This is the body of a belt-driven bench winder, 300 a year. From the bench top at mid-machine, x runs along the shafts and y toward the operator, who stands at the rear. It carries a 12 mm spindle (y 0, z 232), a 15 mm cam shaft (y 0, z 86), a fixed 10 mm bar (y −27, z 186) and two 16 mm bushes (y 27, z 186). Pulleys fill the spindle from x −60 to 84; a 146 mm cam sweeps x ±57. A bracket sits at z 274 on two M6 screws (x ±66, y 10). The end of a 5 mm latch pin slides along y −29 at z 272, between x ±20, and drops in 2 mm at x 17.5. A spring hooks to an M3 screw (x −76, z 259.5), and a rocker rests at z 182 on the left (x −91, y −51). It bears a 120 x 36 nameplate. The belt pulls the spindle 100 N toward −y; three M8 bolts, and two M6 on the operator's side, hold the frame to wood.

Two walls joined by a foot and a bridge hold every shaft, and one grey iron casting keeps the bores in line. They are drilled and reamed straight through both walls. The belt's 100 N bends the walls with only about 3 MPa, so casting sets their 9.5 mm, not strength. The mould draws along y, with 1 degree of draft; only the foot's window, which has iron before and behind it, needs a core.

The pull of 100 N at 232 mm would tip the machine toward −y, so a tongue reaches out under the belt with its own bolt hole; two 9 mm slots and two 7 mm slots hold the rest. The foot is relieved by 2 mm underneath, so that it stands on its sides, rear edge and tongue. A window in it saves about three quarters of a kilogram.

The bridge grows a shelf with a milled edge for the latch pin, a notch 2 deep, and a lug at each end to stop the pin. The bracket's pad, the rocker's ledge and the underside are milled too. Oil holes of 2.5 mm lead into the shaft bosses.

The part in FreeCAD (millimetres):

```python
"""Frame."""

import FreeCAD as App
import Part
from FreeCAD import Vector
from math import cos, radians, sin, tan

PLAY = 0.04  # running fits; it comes off the shaft
DRAFT = 1
CLAMP_M = 6
SET_M = 5
BUSH_M = 4
SMALL_M = 3
PLATE_M = 2
CAM_Z, SPINDLE_Z, BAR_Y, BAR_Z = 86, 232, 27, 186
CAM_SHAFT_D = 15
SPINDLE_D = 12
FRONT_BAR_D = 10
FRAME_W, WALL, ARCH_R, TOP_Z, BRIDGE_Y = 192, 9.5, 18, 273.5, 17
WALL_X, BRIDGE_T = (FRAME_W - WALL) / 2, 8
FOOT_T, FOOT_Y, TONGUE_Y, TONGUE_R, BOLT_D = 9.5, 76, -98, 30, 9
FRONT_SLOT, REAR_SLOT = (78, -54, 9, 25), (86, 34, 7, 24)  # x, y, width, length: for M8 and M6 bolts
RELIEF_W, RELIEF_Y, RELIEF_H, RELIEF_R = 140, (-86, 20), 2, 25  # the foot stands on its sides and its tongue
WINDOW_W, WINDOW_Y = 150, (-11, 67)
SPINDLE_BOSS_D, SPINDLE_BOSSES = 22, ((-103, -60), (84, 103))
CAM_BOSS_D, CAM_BOSSES = 26, ((-113, -83), (83, 102))
BUSH_D = 16
SHELF_Y, LUG_X, LUG_Y = -29, 22.5, (-40, -38.5)  # the left and the right lug
SHELF_RISE = 4  # degrees: the shelf's underside clears the driving belt
NOTCH_X, NOTCH_Y, NOTCH_R = 15, -27, 1.5  # the latch notch has round corners
LEDGE_Y, LEDGE_Z = (-56, -40), 182  # a milled ledge on the left wall stops the rocker
SEAT_Z, PAD = 274, (151, (-4, 20))  # width, front and back of the pad under the top bracket
OIL_D, OIL_DEPTH = 2.5, 9
PLATE_Y = -43.5
PLATE_HOLES = [(x, y) for x in (-55, 55) for y in (-13.5, 13.5)]
BRACKET_X = 66
BRACKET_SCREW_Y = 10
BRACKET_HEAD_Z = 282
BAR_FLAT = 4
FLAT_ANGLE = 55
ANCHOR = (-76, 259.5)
ANCHOR_D = 9


def radial(x, y, z, r, turn=0):
    """A place on the side of a cross shaft, turned up from the rear."""
    way = Vector(0, cos(radians(turn)), sin(radians(turn)))
    return Vector(x, y, z) + way * r, way


def sink(body, places, d, depth):
    """Holes that run in from the places."""
    for point, way in places:
        body = body.cut(Part.makeCylinder(d / 2, depth, point, way * -1))
    return body


def rounded(points, radii):
    """The edges of an open outline with a radius at each corner between its ends."""
    edges = []
    start = points[0]
    for before, corner, after, r in zip(points, points[1:], points[2:], radii):
        u, v = (before - corner).normalize(), (after - corner).normalize()
        half = u.getAngle(v) / 2
        first = corner + u * (r / tan(half))
        middle = corner + (u + v).normalize() * (r / sin(half) - r)
        last = corner + v * (r / tan(half))
        edges.append(Part.LineSegment(start, first).toShape())
        if r:
            edges.append(Part.Arc(first, middle, last).toShape())
        start = last
    edges.append(Part.LineSegment(start, points[-1]).toShape())
    return edges


def closed(points, radii):
    """A rounded outline, closed with a straight line."""
    return Part.Wire(rounded(points, radii) + [Part.LineSegment(points[-1], points[0]).toShape()])


def slot(center, along, width, length):
    """The outline of a slot with its width along x."""
    side = Vector(width / 2, 0, 0)
    end, tip = along * ((length - width) / 2), along * (length / 2)
    return Part.Wire([
        Part.Arc(center + end + side, center + tip, center + end - side).toShape(),
        Part.LineSegment(center + end - side, center - end - side).toShape(),
        Part.Arc(center - end - side, center - tip, center - end + side).toShape(),
        Part.LineSegment(center - end + side, center + end + side).toShape(),
    ])


def drawn(width, bottom, top, r, places, taper):
    """A section with upper corners of radius r, drawn with draft to the front and to the rear."""
    sections = []
    for y in places:
        inset = abs(y) * tan(radians(taper))
        x, low, high = width / 2 - inset, bottom + inset, top - inset
        corner_r = r - inset if r else 0
        sections.append(closed(
            [Vector(-x, y, low), Vector(-x, y, high), Vector(x, y, high), Vector(x, y, low)],
            (corner_r, corner_r),
        ))
    return Part.makeLoft(sections, True, True)


def upright(body, y):
    """The vertical edges at y."""
    return [e for e in body.Edges if e.BoundBox.ZLength > 1 and abs(e.CenterOfMass.y - y) < 0.01]


PLATE_AT = App.Placement(
    Vector(0, PLATE_Y, FOOT_T + PLATE_Y * tan(radians(DRAFT))),
    App.Rotation(Vector(1, 0, 0), DRAFT),
)
PLATE_SCREWS = [
    (PLATE_AT.multVec(Vector(x, y, 0)), PLATE_AT.Rotation.multVec(Vector(0, 0, 1))) for x, y in PLATE_HOLES
]
BAR_SCREWS = [radial(side * WALL_X, -BAR_Y, BAR_Z, BAR_FLAT + 10, 180 - FLAT_ANGLE) for side in (-1, 1)]
BUSH_SCREWS = [radial(side * WALL_X, BAR_Y, BAR_Z, (BUSH_D - PLAY) / 2 + 6 + 1) for side in (-1, 1)]
BRACKET_SCREWS = [
    (Vector(side * BRACKET_X, BRACKET_SCREW_Y, BRACKET_HEAD_Z), Vector(0, 0, 1)) for side in (-1, 1)
]
BOSSES = [(SPINDLE_Z, SPINDLE_BOSS_D, *ends) for ends in SPINDLE_BOSSES] + [(CAM_Z, CAM_BOSS_D, *ends) for ends in CAM_BOSSES]
ANCHOR_AT = (Vector(ANCHOR[0], -1, ANCHOR[1]), Vector(0, -1, 0))
OIL_HOLES = [
    radial(x, 0, z, d / 2, 45)
    for z, d, xs in ((SPINDLE_Z, SPINDLE_BOSS_D, (-99.5, 99.5)), (CAM_Z, CAM_BOSS_D, (-104, 98.8)))
    for x in xs
]

# The ring: walls and bridge, drawn along y
ring_y = (-FOOT_Y - 2, 0, FOOT_Y + 2)
arch = drawn(FRAME_W, 0, TOP_Z, ARCH_R, ring_y, DRAFT)
opening = drawn(FRAME_W - 2 * WALL, -BRIDGE_T - 20, TOP_Z - BRIDGE_T, ARCH_R - WALL, ring_y, -DRAFT)
ring = arch.cut(opening)

# The shelf
above = Part.makeBox(200, 200, 50, Vector(-100, -100, 0))
above.rotate(Vector(0, 0, 0), Vector(1, 0, 0), -SHELF_RISE)
above.translate(Vector(0, -BRIDGE_Y, TOP_Z - BRIDGE_T + BRIDGE_Y * tan(radians(DRAFT))))
shelf_points = [
    (-52, -10), (-52, -14), (-37, -17), (-29, LUG_Y[0]), (-LUG_X, LUG_Y[0]), (-LUG_X, SHELF_Y),
    (LUG_X, SHELF_Y), (LUG_X, LUG_Y[1]), (31, LUG_Y[1]), (33, -17), (48, -14), (48, -10),
]
shelf = Part.Face(closed(
    [Vector(x, y, TOP_Z + 1) for x, y in shelf_points],
    (1, 10, 3, 0.5, NOTCH_R, NOTCH_R, 0.5, 4, 8, 1),
)).extrude(Vector(0, 0, -WALL - 2))
shelf = shelf.common(ring).common(above)

# The foot, with its tongue and its window; the walls fill the gaps in its sides
window = Part.makeBox(WINDOW_W, WINDOW_Y[1] - WINDOW_Y[0], FOOT_T + 1, Vector(-WINDOW_W / 2, WINDOW_Y[0], 0))
window = window.makeFillet(28, upright(window, WINDOW_Y[0]))
window = window.makeFillet(10, upright(window, WINDOW_Y[1]))
side_x = FRAME_W / 2 + 1
foot_points = [
    (TONGUE_R, TONGUE_Y), (TONGUE_R, -FOOT_Y), (side_x, -FOOT_Y), (side_x, FOOT_Y),
    (-side_x, FOOT_Y), (-side_x, -FOOT_Y), (-TONGUE_R, -FOOT_Y), (-TONGUE_R, TONGUE_Y),
]
tongue = Part.Arc(
    Vector(-TONGUE_R, TONGUE_Y, 0), Vector(0, TONGUE_Y - TONGUE_R, 0), Vector(TONGUE_R, TONGUE_Y, 0)
).toShape()
foot = Part.Face(Part.Wire(
    rounded([Vector(x, y, 0) for x, y in foot_points], (20, 8, 8, 8, 8, 20)) + [tongue]
)).extrude(Vector(0, 0, FOOT_T + 1))
foot = foot.cut(window).common(drawn(FRAME_W, -FOOT_T, FOOT_T, 0, (-2 * FOOT_Y, 0, 2 * FOOT_Y), DRAFT))
for x in (-FRAME_W / 2, FRAME_W / 2):
    foot = foot.cut(Part.makeBox(16, 20, FOOT_T, Vector(x - 8, -10, 2)))


def on_foot(e):
    """The foot's upper edges, without the ridge and the gaps."""
    center = e.CenterOfMass
    in_gap = abs(center.x) > FRAME_W / 2 - 9 and abs(center.y) < 11
    return center.z > 6 and abs(center.y) > 0.1 and not in_gap


foot = foot.makeFillet(3, [e for e in foot.Edges if on_foot(e)])


def on_rim(e):
    """The front and rear edges of the walls and the bridge."""
    box, center = e.BoundBox, e.CenterOfMass
    return box.ZMax > 1 and abs(center.y) > 16 and (
        box.XLength < 1 or center.z > TOP_Z - WALL - 4 and box.YLength < 1
    )


# The frame before its holes
side_points = [
    (-FOOT_Y + 6, 0), (-FOOT_Y + 6, 12), (-35, 22), (-33, 165), (-38, 177), (-38, 193.5), (-26, 197.5),
    (-BRIDGE_Y, 255), (-BRIDGE_Y, 290), (BRIDGE_Y, 290), (BRIDGE_Y, 255), (23, 201), (41, 197), (41, 174),
    (18, 140), (18, 0),
]
frame = Part.Face(closed(
    [Vector(-FRAME_W, y, z) for y, z in side_points],
    (5, 25, 20, 15, 7, 5, 30, 5, 5, 30, 6, 11, 15, 40),
)).extrude(Vector(2 * FRAME_W, 0, 0))
frame = frame.common(ring)
frame = frame.makeFillet(2.8, [e for e in frame.Edges if on_rim(e)])
frame = frame.fuse(foot).fuse(shelf).removeSplitter()

# Round corners between the foot and the walls
sections = []
for y in (-62, 0, 14):
    slope = abs(y) * tan(radians(DRAFT))
    x, z = FRAME_W / 2 - WALL + slope - 2.9, FOOT_T - slope + 2.9
    sides = Part.makePolygon([
        Vector(x + 3, y, z), Vector(x + 4, y, z), Vector(x + 4, y, z - 4), Vector(x, y, z - 4), Vector(x, y, z - 3),
    ])
    hollow = Part.Arc(
        Vector(x, y, z - 3),
        Vector(x + 3 * cos(radians(45)), y, z - 3 * sin(radians(45))),
        Vector(x + 3, y, z),
    ).toShape()
    sections.append(Part.Wire(sides.Edges + [hollow]))
corner = Part.makeLoft(sections, True, True)
frame = frame.fuse(corner).fuse(corner.mirror(Vector(0, 0, 0), Vector(1, 0, 0)))

# The ledge
sections = []
for y, top, width, height in ((-30, LEDGE_Z + 2, 7.5, 24), (LEDGE_Y[0], LEDGE_Z + 1.5, 6, 6.5)):
    x0, x1 = -WALL_X - width / 2, -WALL_X + width / 2
    sections.append(Part.makePolygon([
        Vector(x0, y, top - height), Vector(x1, y, top - height), Vector(x1, y, top), Vector(x0, y, top),
        Vector(x0, y, top - height),
    ]))
frame = frame.fuse(Part.makeLoft(sections, True, True))

# The bosses, filleted where they meet the walls
for z, d, x0, x1 in BOSSES:
    boss = Part.makeCylinder(d / 2, x1 - x0, Vector(x0, 0, z), Vector(1, 0, 0))
    boss.rotate(Vector(x0, 0, z), Vector(1, 0, 0), 90)  # keeps the seam off the walls' ridges
    reach = d / 2 + 0.5
    roots = App.BoundBox(x0 + 1, -reach, z - reach, x1 - 1, reach, z + reach)
    frame = frame.fuse(boss)
    frame = frame.makeFillet(2, [e for e in frame.Edges if all(roots.isInside(v.Point) for v in e.Vertexes)])

# The pad under the top bracket
frame = frame.fuse(drawn(PAD[0], SEAT_Z - BRIDGE_T, SEAT_Z + 1, 0, (PAD[1][0], 0, PAD[1][1]), DRAFT))
frame = frame.cut(Part.makeBox(2 * FRAME_W, 2 * FRAME_W, 20, Vector(-FRAME_W, -FRAME_W, SEAT_Z)))

# The anchor's boss
sections = []
for depth in (0, 11):
    inset = depth * tan(radians(2 * DRAFT))
    sections.append(slot(
        Vector(ANCHOR[0], -1 + depth, ANCHOR[1] + 3),
        Vector(0, 0, 1),
        ANCHOR_D - 2 * inset,
        6 + ANCHOR_D - 2 * inset,
    ))
frame = frame.fuse(Part.makeLoft(sections, True, True))

# Cross bores
for y, z, d in ((0, SPINDLE_Z, SPINDLE_D), (0, CAM_Z, CAM_SHAFT_D), (-BAR_Y, BAR_Z, FRONT_BAR_D), (BAR_Y, BAR_Z, BUSH_D)):
    frame = sink(frame, [(Vector(FRAME_W, y, z), Vector(1, 0, 0))], d, 2 * FRAME_W)

# Bolt slots, the tongue's bolt hole and the relief under the foot
for x, y, width, length in (FRONT_SLOT, REAR_SLOT):
    for side in (-1, 1):
        outline = slot(Vector(side * x, y, 0), Vector(0, 1, 0), width, length)
        frame = frame.cut(Part.Face(outline).extrude(Vector(0, 0, FOOT_T)))
frame = frame.cut(Part.makeCylinder(BOLT_D / 2, FOOT_T, Vector(0, TONGUE_Y, 0)))
relief = Part.makeBox(RELIEF_W, RELIEF_Y[1] - RELIEF_Y[0], RELIEF_H, Vector(-RELIEF_W / 2, RELIEF_Y[0], 0))
relief = relief.makeFillet(RELIEF_R, upright(relief, RELIEF_Y[0]) + upright(relief, RELIEF_Y[1]))
frame = frame.cut(relief)

# The latch notch
notch_points = [(NOTCH_X, NOTCH_Y), (LUG_X, NOTCH_Y), (LUG_X, LUG_Y[0]), (NOTCH_X, LUG_Y[0])]
notch = Part.Face(closed(
    [Vector(x, y, SEAT_Z) for x, y in notch_points], (NOTCH_R, 0)
)).extrude(Vector(0, 0, -WALL - 1))
notch = notch.fuse(
    Part.makeCylinder(NOTCH_R, WALL + 1, Vector(NOTCH_X + NOTCH_R, NOTCH_Y, SEAT_Z), Vector(0, 0, -1))
)
frame = frame.cut(notch)

# The milled top of the ledge
frame = frame.cut(Part.makeBox(WALL, 20, 5, Vector(-WALL_X - WALL / 2, LEDGE_Y[1] - 20, LEDGE_Z)))

# Screw and oil holes
frame = sink(frame, PLATE_SCREWS, PLATE_M, FOOT_T)
frame = sink(frame, BAR_SCREWS, SET_M, 12)
frame = sink(frame, BUSH_SCREWS, BUSH_M, 12)
frame = sink(frame, BRACKET_SCREWS, CLAMP_M, 18)
frame = sink(frame, [ANCHOR_AT], SMALL_M, 11)
frame = sink(frame, OIL_HOLES, OIL_D, OIL_DEPTH)

result = frame.removeSplitter()
Part.show(result)
```
